The focusing slide of a microscope, a greased brass dovetail, runs in a groove in an aluminium block. We need the loose strip that takes up the play on its left flank, so that the slide moves smoothly and doesn't rock.

The strip's gap lies between two parallel flanks at 60 degrees to the groove's floor. Measured parallel to the floor it is 2.7 mm wide. It is 5 mm deep and 70.5 mm long, open at both ends.

Four M2.5 set screws push from the block's side, parallel to the floor and 2.4 mm from it. They stand 5.5, 25.5, 45.5 and 65.5 mm below the block's top. They are set to leave 0.02 mm for grease.

The slide travels 59 mm. Hard turns at the focus stop and the overhanging head together press on the strip with an estimated 450 N, at worst over 14 mm of its length. The strip must not creep along with the slide. 3,000 a year.

Since the section is the same from end to end, I saw the strip from drawn phosphor bronze and only spot it for the screws. Bronze runs well on greased brass and stands up to the points of steel screws.

The section is a parallelogram with faces at 60 degrees, so it lies flat on the slide's flank. It is 2.4 mm wide parallel to the floor, which leaves the screws 0.3 mm to take up. At 4.7 mm high it doesn't bind in the 5 mm depth. Its bearing face is 4.7 / sin 60° = 5.4 mm wide, so the worst load gives 450 / (14 x 5.4) = 6 MPa.

The screws meet the back at a slant and would slide off it. Four 2.6 mm spots give their tips a seat, and also stop the strip from travelling with the slide.

It is 69.5 mm long and so ends 0.5 mm inside the block at top and bottom.

CAD program (OpenSCAD, mm):

```openscad
// Gib, upright as fitted. The block's top is at z = 14.5, the groove's floor at y = 5.5.

$fn = 96;

DOVE_ROOT = 19;
DOVE_T = 5.5;
DOVE_ANGLE = 60;
GIB_T = 2.4;
GIB_GAP = 0.3;
GIB_Y = 3.1;
GIB_SCREWS = [9, -11, -31, -51];  // on the left flank; their z, 5.5 to 65.5 below the block's top
BLOCK_Z = [-56, 14.5];

DOVE_FLARE = DOVE_T / tan(DOVE_ANGLE);
GIB_X = -DOVE_ROOT / 2 - GIB_Y * DOVE_FLARE / DOVE_T + GIB_GAP;  // its back, level with its screws
GIB_SECTION = [
    for (p = [
        [GIB_GAP, 0.7],
        [GIB_GAP + GIB_T, 0.7],
        [GIB_GAP + GIB_T, DOVE_T - 0.1],
        [GIB_GAP, DOVE_T - 0.1]
    ])
    [p[0] - DOVE_ROOT / 2 - p[1] * DOVE_FLARE / DOVE_T, p[1]]
];

// Holes end in the drill's point.
module drill(d, depth) {
    rotate_extrude()
        polygon([[0, 0], [d / 2, 0], [d / 2, depth], [0, depth + 0.3 * d]]);
}

module gib() {
    difference() {
        translate([0, 0, BLOCK_Z[0] + 0.5])
            linear_extrude(height = BLOCK_Z[1] - BLOCK_Z[0] - 1)
                polygon(GIB_SECTION);

        // the screws' tips stand in these
        for (z = GIB_SCREWS)
            translate([GIB_X - 1, GIB_Y, z])
                rotate([0, 90, 0])
                    drill(d = 2.6, depth = 1.3);
    }
}

gib();
```
